This link joins a robot's elbow to its wrist, on parallel axes 700 mm apart. Sideways places count from its middle plane. At the elbow a reducer (159 mm flange, 135 mm spigot, sixteen M6 on 147 mm) seats at +31 mm, and a bearing ring with a 100 mm bore sits from −37 to −21 mm. The motor's adapter clamps that ring from the hub's end, with a 47 mm pilot and six M5 on 72 mm; the motor's 30 mm sleeve runs through to the reducer in a 30 x 47 x 7 seal. At the wrist two 30204 bearings have their outer rings' backs at ±13 mm, between cheeks 80 mm apart. Behind the elbow it carries a 16 mm stop cup, 120 mm back, 19 mm up, at +62 mm. It strikes another 96 mm back, 75 mm up, at −22 mm; each brings 11 kN. Wrist and load weigh 28 kg, the drive peaks at 960 N m, and cables of 11 and 6.5 mm cross through it near the elbow. Build 300 a year.

The elbow drive lifts this link all day, so it should be light, and at full load stiffness matters more than strength. A closed box in A356-T6 suits both. It tapers with the bending moment, from about 146 mm deep near the elbow to 68 mm at the wrist, with 6 mm side walls. At peak torque the deep end sees under 10 MPa, and the load bends the tip by about 0.1 mm.

Sand casting forms the box around one core. Holes at three places along the sides carry that core; the 48 mm pair, 213 mm from the elbow, also lets the cables cross.

The elbow end is a round boss with the reducer's seat on one side and the bearing's 100 mm journal on the other. The wrist end is 76 mm wide, 2 mm clear of each cheek, with circlip grooves behind the bearings. A horn, 34 mm thick behind its cup, and a heel are cast on for the stops, so no bolted joint takes those blows.

The model, in CadQuery:

```python
"""Forearm. The elbow's axis is the Z axis; X runs back from it and Y up. The middle plane, from which the brief counts sideways, lies at Z = 69 (ARM_Z)."""

import math
import cadquery as cq

PITCH = {3: 0.5, 4: 0.7, 5: 0.8, 6: 1, 8: 1.25, 10: 1.5, 12: 1.75, 14: 2}  # ISO 261 coarse threads
POINT, JIG_POINT = 140, 118  # angles of the drills' points: carbide, and high-speed steel on the drill press
LEAD = 0.8  # lead-in chamfer of every seat
PRESS = 0.03  # a seat's grip on a bearing's outer ring
NIP = 0.15  # how far a clamped bearing ring stands out of its seat
STOCK = 3  # left on cast faces that are machined
DRAFT = 1.5  # of cast walls


class Holes:
    """Like holes that enter a face against its normal."""

    def __init__(self, face, spots, d, depth, kind, fine=0, point=POINT):
        self.face = face
        self.spots = spots
        self.d = d
        self.depth = depth
        self.kind = kind  # blind, tapped or tapped through
        self.fine = fine  # the pitch, if it isn't coarse
        self.point = point

    @property
    def pitch(self):
        return self.fine or PITCH[self.d]

    def places(self):
        return [cq.Location(self.face) * cq.Location((x, y, 0)) for x, y in self.spots]


class Seat:
    """A stepped bore that enters a face against its normal; each step is (diameter, depth from the face)."""

    def __init__(self, face, steps):
        self.face = face
        self.steps = steps


class Facing:
    """A cast face that is cleaned up: a disc of that radius, or a rectangle of that size with its corners so rounded."""

    def __init__(self, face, radius, height=STOCK + 1, size=()):
        self.face = face
        self.radius = radius
        self.height = height
        self.size = size


def polar(radius, angle, centre=(0, 0)):
    return centre[0] + radius * math.cos(math.radians(angle)), centre[1] + radius * math.sin(math.radians(angle))


def circle_of(diameter, count, start=0):
    return [polar(diameter / 2, start + 360 * k / count) for k in range(count)]


def spun(angle, *corners):
    """The same corners, turned about the origin; a corner's radius stays with it."""
    return [(*polar(v, angle + 90, polar(u, angle)), *radius) for u, v, *radius in corners]


def above(z, x=0, y=0):
    """A face that looks toward +Z."""
    return cq.Plane((x, y, z), (1, 0, 0), (0, 0, 1))


def below(z, x=0, y=0):
    """A face that looks toward -Z."""
    return cq.Plane((x, y, z), (1, 0, 0), (0, 0, -1))


def plus_y(y, x=0, z=0):
    return cq.Plane((x, y, z), (1, 0, 0), (0, 1, 0))


def radial(radius, angle, z):
    """A face that looks away from the Z axis."""
    return sideways(angle, polar(radius, angle), z)


def sideways(angle, spot, z):
    """An upright face through a spot, that looks along the angle."""
    return cq.Plane((*spot, z), (0, 0, 1), (*polar(1, angle), 0))


ARM = 700  # lower arm, forearm and both levelling links
ARM_Z = 69


class Cup:
    """A hard stop of 6063-T6, screwed down through its floor. It stands rigid against the drive's peak torque; in a crash its wall folds, and it is changed."""

    def __init__(self, height, floor, screw):
        self.height = height
        self.floor = floor
        self.screw = screw

    def tap(self, face):
        d, length = self.screw
        return Holes(face, [(0, 0)], d, length - self.floor + 1.5 * PITCH[d], "tapped")


ELBOW_RANGE = (32.5, 149.5)
OVERRUN = 2  # from the end of a range to the stop
ELBOW_END = ELBOW_RANGE[0] - OVERRUN
BUFFER = Cup(height=22, floor=3, screw=(5, 12))  # at the elbow's closed end: it folds before the horn bends
BUFFER_SEAT = (31, 56)  # height and length of the cut across a lug


def buffer_seat(tap):
    """The milled face that takes a buffer or a cup on a cast lug."""
    return Facing(tap.face, 1, 5, BUFFER_SEAT)


class Reducer:
    def __init__(self, flange_d, spigot_d, spots):
        self.flange_d = flange_d
        self.spigot_d = spigot_d
        self.spots = spots


ELBOW_GEAR = Reducer(159, 135, circle_of(147, 16))
PLUG = dict(d=10, fine=1)  # grease ports for DIN 906 plugs, one on each side of a cycloidal reducer
GREASE_WAY = 9  # their tap drill, run on to the gear room
ZERO_D = 8
ARM_SEAL = (30, 47, 7)
KNEE_LUG_R = 88  # a pin through each of the lower arm's lugs zeroes shoulder and elbow, with the arm upright and the forearm level
WRIST_CLIP = (49.5, 1.75, 1.85)
ELBOW_SEAT_Z = 100
TONGUE_W = 22
FORE_ROWS = [(-700, -34, 34, 35, 4, 4), (-640, -42, 33, 36, 4, 4), (-500, -54, 38, 37, 4, 4), (-340, -67, 46, 38, 4, 4), (-210, -78, 54, 38, 4, 4),
             (-130, -86, 60, 39, 4, 4), (-70, -91, 66, 41, 4, 4), (0, -92, 72, 42, 4, 4)]
FORE_WALL, FORE_ROOM = 6, (-650, -102)
FORE_LIP = (-652, -96, 10, 2)  # the bead along the top edges: X from, to, height, stand-out
FORE_HOLES = [(-611, -8, 24, True), (-413, -16, 36, False), (-213, -12, 48, True)]  # X, Y, diameter, through both walls
BOSS_R, BOSS_Z = 95, (26, 115)
PLATE_BEARING, PLATE_BEARING_Z, HUB_SHOULDER_D, RECESS = (100, 140, 16), 32, 112, (86, 56)
NOSE_R, NOSE_W, NOSE_CAST_BORE = 36, 76, 38
WRIST_BEARING, WRIST_BEARING_Z = (20, 47, 15.25), 13  # 30204; its back, from the forearm's middle
ELBOW_SEAT = Seat(above(BOSS_Z[1]), [(ELBOW_GEAR.flange_d + 2, BOSS_Z[1] - ELBOW_SEAT_Z), (ELBOW_GEAR.spigot_d, 40)])
ELBOW_SCREWS = Holes(above(ELBOW_SEAT_Z), ELBOW_GEAR.spots, 6, 14, "tapped")
HUB_END = PLATE_BEARING_Z + NIP
ELBOW_SEAL_SEAT = Seat(below(HUB_END), [(ARM_SEAL[1], 11), (ARM_SEAL[0] + 6, 43)])
ADAPTER_SCREWS = Holes(below(HUB_END), circle_of(72, 6), 5, 13, "tapped")
FORE_PORT = Holes(radial(BOSS_R + 0.5, -34, 76), [(0, 0)], depth=13, kind="tapped", **PLUG)
FORE_WAY = Holes(FORE_PORT.face, [(0, 0)], GREASE_WAY, 32, "blind", point=JIG_POINT)
FORE_ZERO = Holes(above(BOSS_Z[1]), [(-KNEE_LUG_R, 0)], ZERO_D, 12, "blind")
NOSE_SEAT = Seat(above(ARM_Z + NOSE_W / 2, -ARM), [(WRIST_BEARING[1] - PRESS, NOSE_W)])
FORE_PADS = [(-170, 64, 50), (-380, 50, 22), (-560, 42, 22)]  # X, top, length: for the junction and two clips
FORE_PAD_HALF, FORE_PAD_DRAFT = 17, 3
HEEL_ANGLE, HEEL_W, HEEL_Z = 46, 17, (33, 106)  # the heel behind the elbow, which meets the elbow plate's cup: angle, distance of its face from the elbow axis, Z from and to
HEEL_FACE = Facing(plus_y(104, 72, ARM_Z), 44)
HEEL_CLIP = Holes(HEEL_FACE.face, [(8, -9)], 6, 12, "tapped")  # on the heel's back: it holds the harness outside the sweep of the lower arm's tongue
HEEL = [*spun(HEEL_ANGLE, (80, -HEEL_W, 4), (138, -HEEL_W, 4)), (89, 106, 12), (52, 106, 8), (18, 82, 4)]
HORN_FACE, HORN_T, HORN_Z = -TONGUE_W - BUFFER.height, 34, 145  # the horn whose buffer meets the lower arm's tongue: its seat, from the elbow axis; its thickness; its top
HORN, HORN_ROOT = (spun(ELBOW_END, (near, HORN_FACE + 4, 2), (131, HORN_FACE + 4, 3), (114, HORN_FACE - HORN_T, 10), (far, HORN_FACE - HORN_T, 2)) for near, far in ((94, 69), (74, 45)))
HORN_TAP = BUFFER.tap(sideways(ELBOW_END + 90, *spun(ELBOW_END, (113, HORN_FACE)), HORN_Z - 14))
JUNCTION_SCREWS = Holes(plus_y(FORE_PADS[0][1], FORE_PADS[0][0], ARM_Z), [(-14, 6), (14, 6)], 5, 16, "tapped through")
FORE_CLIPS = [Holes(plus_y(top, x, ARM_Z), [(0, 0)], 6, 15, "tapped through") for x, top, _ in FORE_PADS[1:]]
NOSE_MOUTH = Seat(below(ARM_Z - NOSE_W / 2, -ARM), [(WRIST_BEARING[1] - PRESS, 2)])
BOSS_FACES = [Facing(face, BOSS_R + 2) for face in (above(BOSS_Z[1]), below(BOSS_Z[0]))]
NOSE_FACES = [Facing(seat.face, NOSE_R + 2) for seat in (NOSE_SEAT, NOSE_MOUTH)]
FORE_PAD_FACES = [Facing(plus_y(top, x, ARM_Z), length / 2 + 12) for x, top, length in FORE_PADS]
NOSE_GROOVES = [Facing(face, WRIST_CLIP[0] / 2, WRIST_CLIP[2]) for face in (below(ARM_Z + WRIST_BEARING_Z, -ARM), above(ARM_Z - WRIST_BEARING_Z, -ARM))]
PLATE_TOP = PLATE_BEARING_Z + PLATE_BEARING[2]


def outline(points, plane):
    """A closed wire through corners (u, v); a third number rounds that corner."""
    spots = [cq.Vector(p[0], p[1]) for p in points]
    corners = []
    for k, (spot, point) in enumerate(zip(spots, points)):
        if len(point) == 2:
            corners.append([spot])
            continue
        radius = point[2]
        back = (spots[k - 1] - spot).normalized()
        on = (spots[(k + 1) % len(spots)] - spot).normalized()
        half = back.getAngle(on) / 2
        reach = radius / math.tan(half)
        middle = spot + (back + on).normalized() * (radius / math.sin(half) - radius)
        corners.append([spot + back * reach, middle, spot + on * reach])
    start = corners[0][-1]
    wire = cq.Workplane(plane).moveTo(start.x, start.y)
    for first, *arc in corners[1:] + corners[:1]:
        wire = wire.lineTo(first.x, first.y)
        if arc:
            wire = wire.threePointArc(*arc)
    return wire.close()


def turned(profile, plane=above(0)):
    """A solid of revolution about the plane's normal, from corners (radius, height)."""
    return outline(profile, "XZ").revolve(360, (0, 0), (0, 1)).val().moved(cq.Location(plane))


def drafted(corners, plane, up, down=0, edge=0, draft=DRAFT):
    """A flat outline drawn out to both sides of its plane, narrowing as a pattern must; edge rounds the two far rims."""
    solid = outline(corners, plane).extrude(up, taper=draft)
    if edge:
        solid = solid.faces(">Z").edges().fillet(edge)
    if down:
        half = outline(corners, plane).extrude(-down, taper=draft)
        if edge:
            half = half.faces("<Z").edges().fillet(edge)
        solid = solid.union(half)
    return solid


def rounded_box(width, length, radius):
    """The corners of a rectangle about the origin."""
    u, v = width / 2, length / 2
    return [(-u, -v, radius), (u, -v, radius), (u, v, radius), (-u, v, radius)]


def blend(part, *points, radius):
    """Rounds the inside corners of the casting, each where it passes nearest to one of the points."""
    for point in points:
        spot = cq.Vertex.makeVertex(*point)
        nearest = min(part.edges().vals(), key=lambda edge: edge.distance(spot))
        part = part.newObject([nearest]).fillet(radius)
    return part


def drill(*sets):
    """The tools that cut sets of holes."""
    tools = cq.Workplane()
    for holes in sets:
        r, depth = holes.d / 2, holes.depth
        if holes.kind == "tapped through":
            end = [(r, -depth - 1), (0, -depth - 1)]
        elif holes.kind == "tapped":
            core, bottom = r - holes.pitch / 2, -depth - 2 * holes.pitch
            end = [(r, -depth), (core, -depth), (core, bottom), (0, bottom - core / math.tan(math.radians(holes.point / 2)))]
        else:
            end = [(r, -depth), (0, -depth - r / math.tan(math.radians(holes.point / 2)))]
        tool = turned([(0, 1), (r, 1)] + end)
        for place in holes.places():
            tools.add(tool.moved(place))
    return tools


def bore(*seats):
    """The tools that cut stepped seats, each step with its lead-in."""
    tools = cq.Workplane()
    for seat in seats:
        mouth = seat.steps[0][0] / 2 + LEAD
        profile, start = [(0, STOCK + 1), (mouth, STOCK + 1)], 0
        for d, depth in seat.steps:
            profile += [(d / 2 + LEAD, -start), (d / 2, -start - LEAD), (d / 2, -depth)]
            start = depth
        tools.add(turned(profile + [(0, -start)], seat.face))
    return tools


def face_off(*facings):
    """The stock that comes off cast faces."""
    stock = cq.Workplane()
    for facing in facings:
        if facing.size:
            rim = outline(rounded_box(*facing.size, facing.radius), facing.face)
        else:
            rim = cq.Workplane(facing.face).circle(facing.radius)
        stock.add(rim.extrude(facing.height))
    return stock


def row_at(rows, x):
    """The row at x, on curves that pass through the given rows and never overshoot them."""
    rates = [[(v - u) / (b[0] - a[0]) for u, v in zip(a, b)] for a, b in zip(rows, rows[1:])]
    slopes = [rates[0], *([2 * p * q / (p + q) if p * q > 0 else 0 for p, q in zip(a, b)] for a, b in zip(rates, rates[1:])), rates[-1]]
    k = min(max(sum(row[0] <= x for row in rows) - 1, 0), len(rows) - 2)
    h = rows[k + 1][0] - rows[k][0]
    t = (x - rows[k][0]) / h
    return [(1 + 2 * t) * (1 - t) ** 2 * a + t * (1 - t) ** 2 * h * p + t * t * (3 - 2 * t) * b + t * t * (t - 1) * h * q
            for a, b, p, q in zip(rows[k], rows[k + 1], slopes[k], slopes[k + 1])]


def beam(rows, count, lean=2):
    """A smooth beam along X through rows (x, from, to, half width, two corner radii). The middle plane is its parting:
    the two faces that cross it fall away to each side by the angle of lean."""
    sections = []
    for k in range(count):
        x, low, high, half, r_low, r_high = row_at(rows, rows[0][0] + (rows[-1][0] - rows[0][0]) * k / (count - 1))
        a = half * math.tan(math.radians(lean))
        corners = [(low, 0), (low + a, -half, r_low), (high - a, -half, r_high), (high, 0), (high - a, half, r_high), (low + a, half, r_low)]
        sections.append(outline(corners, cq.Plane((x, 0, ARM_Z), (0, 1, 0), (1, 0, 0))).val())
    return cq.Solid.makeLoft(sections)


def forearm_outside():
    """Parted along its middle, square to the elbow's axis."""
    start, end, height, stand = FORE_LIP
    lip = [(x, top - height, top + 1, half + stand, 2.5, 2.5) for x, _, top, half, *_ in (row_at(FORE_ROWS, start + (end - start) * k / 6) for k in range(7))]
    low, high = BOSS_Z[0] - STOCK, BOSS_Z[1] + STOCK
    flange, spigot, hub = ELBOW_GEAR.flange_d / 2 + 1 - STOCK, ELBOW_GEAR.spigot_d / 2 - STOCK, PLATE_BEARING[0] / 2 + STOCK
    arm = (
        cq.Workplane(obj=beam(FORE_ROWS, 10))
        .union(beam(lip, 6))
        .union(turned([(0, low), (BOSS_R - 1, low), (BOSS_R + 0.5, ARM_Z), (BOSS_R - 1, high), (0, high)]))
        .union(turned([(0, -NOSE_W / 2 - STOCK), (NOSE_R - 1, -NOSE_W / 2 - STOCK), (NOSE_R + 0.3, 0), (NOSE_R - 1, NOSE_W / 2 + STOCK), (0, NOSE_W / 2 + STOCK)], above(ARM_Z, -ARM)))
    )
    arm = blend(arm, (*polar(BOSS_R, 195), BOSS_Z[0] + 3), (*polar(NOSE_R, -30, (-ARM, 0)), ARM_Z - 35), radius=2)
    arm = arm.union(drafted(HEEL, above(ARM_Z), HEEL_Z[1] - ARM_Z, ARM_Z - HEEL_Z[0], edge=2, draft=1))
    for corners, top in ((HORN, HORN_Z), (HORN_ROOT, BOSS_Z[1] - 3)):
        arm = arm.union(drafted(corners, above(ARM_Z), top - ARM_Z))
    for x, top, length in FORE_PADS:
        arm = arm.union(drafted(rounded_box(length, 16, 2), above(ARM_Z, x, top - 5.5), FORE_PAD_HALF, FORE_PAD_HALF, draft=FORE_PAD_DRAFT))
    return (
        arm
        .cut(turned([(0, -NOSE_W), (NOSE_CAST_BORE / 2 + 2.5, -NOSE_W), (NOSE_CAST_BORE / 2, 0), (NOSE_CAST_BORE / 2 + 2.5, NOSE_W), (0, NOSE_W)], above(ARM_Z, -ARM)))
        .cut(turned([(0, 78), (spigot - 1, 78, 3), (spigot, ELBOW_SEAT_Z + STOCK), (flange - 1, ELBOW_SEAT_Z + STOCK, 2), (flange, high), (0, high)]))
        .cut(turned([(0, low), (RECESS[0] + 1, low), (RECESS[0], RECESS[1], 2), (HUB_SHOULDER_D / 2 + 1, RECESS[1], 2), (HUB_SHOULDER_D / 2, PLATE_TOP - STOCK),
                     (hub + 0.5, PLATE_TOP - STOCK), (hub, PLATE_BEARING_Z - STOCK), (0, PLATE_BEARING_Z - STOCK)]))
    )


def forearm_room():
    """The hollow, with the side holes that carry its core."""
    rows = [row_at(FORE_ROWS, FORE_ROOM[0] + (FORE_ROOM[1] - FORE_ROOM[0]) * k / 6) for k in range(7)]
    room = cq.Workplane(obj=beam([(x, low + FORE_WALL, top - FORE_WALL - 1, half - FORE_WALL, 5, 5) for x, low, top, half, *_ in rows], 7))
    for x, y, d, both in FORE_HOLES:
        room = room.union(turned([(0, -75 * both), (d / 2 + 1 - 2 * both, -75 * both), *[(d / 2 + 1, 0)] * both, (d / 2 - 1, 75), (0, 75)], above(ARM_Z, x, y)))
    return room


hub = PLATE_BEARING[0] / 2
arm = (
    forearm_outside()
    .cut(forearm_room())
    .cut(face_off(*BOSS_FACES, *NOSE_FACES, *NOSE_GROOVES, *FORE_PAD_FACES, HEEL_FACE, buffer_seat(HORN_TAP)))
    .cut(turned([(0, BOSS_Z[0]), (hub + 10, BOSS_Z[0]), (hub + 10, PLATE_TOP), (hub, PLATE_TOP), (hub, HUB_END + LEAD), (hub - LEAD, HUB_END), (0, HUB_END)]))
    .cut(bore(ELBOW_SEAT, ELBOW_SEAL_SEAT, NOSE_SEAT, NOSE_MOUTH))
    .cut(drill(ELBOW_SCREWS, ADAPTER_SCREWS, JUNCTION_SCREWS, *FORE_CLIPS, HEEL_CLIP, FORE_ZERO, FORE_PORT, HORN_TAP))
    .cut(drill(FORE_WAY))
)

result = arm
```
